Needed: the larger pulley of a small toothed-belt drive, 1,500 a year. It slows a motor by 1.5:1 on its way to a gear shaft.

- Belt: 2GT profile, 2 mm pitch, 3 mm wide. The motor's pulley has 16 teeth.
- Shaft: 5 mm, with one flat 2 mm from the axis.
- Separate flanges of 16.5 mm diameter lie against both faces and guide the belt. A nut clamps the stack.
- The housing pocket around it is 17.6 mm wide.
- Torque up to 0.036 N m at low speed; 1,400 rpm at most.
- Dry, beside a greased gear but shut off from it.

The ratio asks for 16 x 1.5 = 24 teeth, which gives 14.78 mm over the tips. That profile is sold as toothed bar, so I saw slices of 6061 stock instead of cutting teeth.

Each slice is 3.8 mm wide, which leaves the belt 0.4 mm on either side between the flanges. Because the flanges are separate, the pulley keeps one section from face to face.

The torque at the 7.64 mm pitch radius is a belt pull of only 4.7 N, so aluminium is enough. It passes to the shaft through a D-shaped bore, drilled and broached with 0.03 mm of play. The slice is held on its tooth tips for drilling, so the bore is centred on the teeth.

CAD program (CadQuery, mm):

```python
"""Worm pulley. A slice of toothed 2GT pulley stock."""

from math import cos, hypot, pi, radians, sin, sqrt
import cadquery as cq

WORM_FLAT = 2
STEM_D = 5
BELT_PITCH = 2
BELT_CORD = 0.25
WORM_TEETH = 24
TOOTH_R, TOOTH_DEPTH, TOOTH_FLARE, TOOTH_TIP_R = 0.6, 0.76, 12, 0.15  # 2GT groove: round floor, flared flanks, rounded tips
WORM_PULLEY_D = WORM_TEETH * BELT_PITCH / pi - 2 * BELT_CORD
WORM_PULLEY_W = 3.8
SLIP = 0.03


def pulley_stock(teeth, d, width):
    """A length of 2GT pulley, with a groove on +x."""
    centre, flare = d / 2 - TOOTH_DEPTH + TOOTH_R, radians(TOOTH_FLARE)
    foot = (centre - TOOTH_R * sin(flare), TOOTH_R * cos(flare))
    mouth = (foot[0] + TOOTH_DEPTH * cos(flare), foot[1] + TOOTH_DEPTH * sin(flare))
    groove = (
        cq.Workplane("XY")
        .moveTo(*foot)
        .threePointArc((centre - TOOTH_R, 0), (foot[0], -foot[1]))
        .lineTo(mouth[0], -mouth[1])
        .lineTo(*mouth)
        .close()
        .extrude(width)
        .val()
    )
    grooves = cq.Workplane("XY").polarArray(0, 0, 360, teeth).eachpoint(lambda loc: groove.moved(loc))
    return (
        cq.Workplane("XY")
        .circle(d / 2)
        .extrude(width)
        .cut(grooves)
        .edges("|Z")
        .filter(lambda edge: hypot(edge.Center().x, edge.Center().y) > d / 2 - 0.01)
        .fillet(TOOTH_TIP_R)
    )


def pulley_bore(width):
    """The worm pulley's D-shaped bore."""
    r, flat = (STEM_D + SLIP) / 2, WORM_FLAT + SLIP
    half = sqrt(r**2 - flat**2)
    return (
        cq.Workplane("XY")
        .moveTo(flat, -half)
        .threePointArc((-r, 0), (flat, half))
        .close()
        .extrude(width)
    )


result = pulley_stock(WORM_TEETH, WORM_PULLEY_D, WORM_PULLEY_W).cut(pulley_bore(WORM_PULLEY_W))
```
